A stereo microscope needs 5,000 tubes a year to hold its push-in eyepieces, two to each instrument. Measured from the face of the bracket below, which has an M26 x 1 hole 5 mm deep and a 1 mm dust disc lying on it, the eyepiece's 42 mm flange must rest at 58 mm, its 29.95 mm shank reaches 20 mm down from there with an O-ring that grips a 30 mm bore, and a cover opening 35.6 mm high surrounds the tube from 3 to 7 mm. The light way should be as wide at the foot as the thread allows; users push the tube sideways with about 5 N, 40 mm up, to set the eye spacing, and wipe it with water or 70% ethanol at 10 to 40 C.

The eyepiece must sit in line with the thread and at a fixed height, so I turn the part from 6061 aluminium tube. It is black anodised all over, then painted white outside from the shoulder up. Left bare, the bright aluminium inside would throw stray light into the eyepiece. A layer 0.01 mm thick grows about half its depth outward and so narrows the bore by 0.01 mm; the bore is turned that much wider, to measure 30 mm once anodised.

The 30 mm bore gives the shank 0.05 mm of play, and the O-ring takes that up. The outside is 34 mm: a 2 mm wall, and about 0.8 mm of air to the cover's opening above and below. From its shoulder on the dust disc the tube is 57 mm long, which puts the eyepiece's flange at 58 mm.

The thread is 4.4 mm long and stays within the 5 mm bracket. A relief 24.6 mm across follows it, so the shoulder pulls down flat on the disc. The light way at the foot is 22 mm, which leaves 1.3 mm of wall at that relief, the thinnest place. A shallow groove runs round the outside, 12 mm above the shoulder.

CAD program (build123d, mm):

```python
"""Eyepiece tube, black anodised all over, then painted white outside. Heights run up its axis; the bracket's face is at z = 60."""

from build123d import *

def broken(outer, inner=(), edge=0.3):
    """A turned profile, as (diameter, height) up the outside and up the bore, with its square ends chamfered."""
    def chamfered(chain, step):
        (d0, z0), (d1, z1) = chain[0], chain[-1]
        foot = [(d0 + step, z0), (d0, z0 + edge)] if chain[1][0] == d0 else chain[:1]
        head = [(d1, z1 - edge), (d1 + step, z1)] if chain[-2][0] == d1 else chain[-1:]
        return [*foot, *chain[1:-1], *head]
    return chamfered(outer, -2 * edge), chamfered(inner, 2 * edge) if inner and inner[0][0] > 10 else inner


TUBE = broken([(26, 55), (26, 59.4), (24.6, 59.4), (24.6, 61), (34, 61), (34, 73), (33.4, 73), (33.4, 73.8), (34, 73.8), (34, 118)], [(22, 55), (22, 64), (30, 64), (30, 118)])  # 30 mm eyepiece seat


def turned(outer, inner=()):
    with BuildPart() as body:
        with BuildSketch(Plane.XZ):
            Polygon(*[(d / 2, z) for d, z in (*outer, *(inner or [(0, outer[0][1]), (0, outer[-1][1])])[::-1])], align=None)
        revolve(axis=Axis.Z)
    return body.part


result = turned(*TUBE)
```
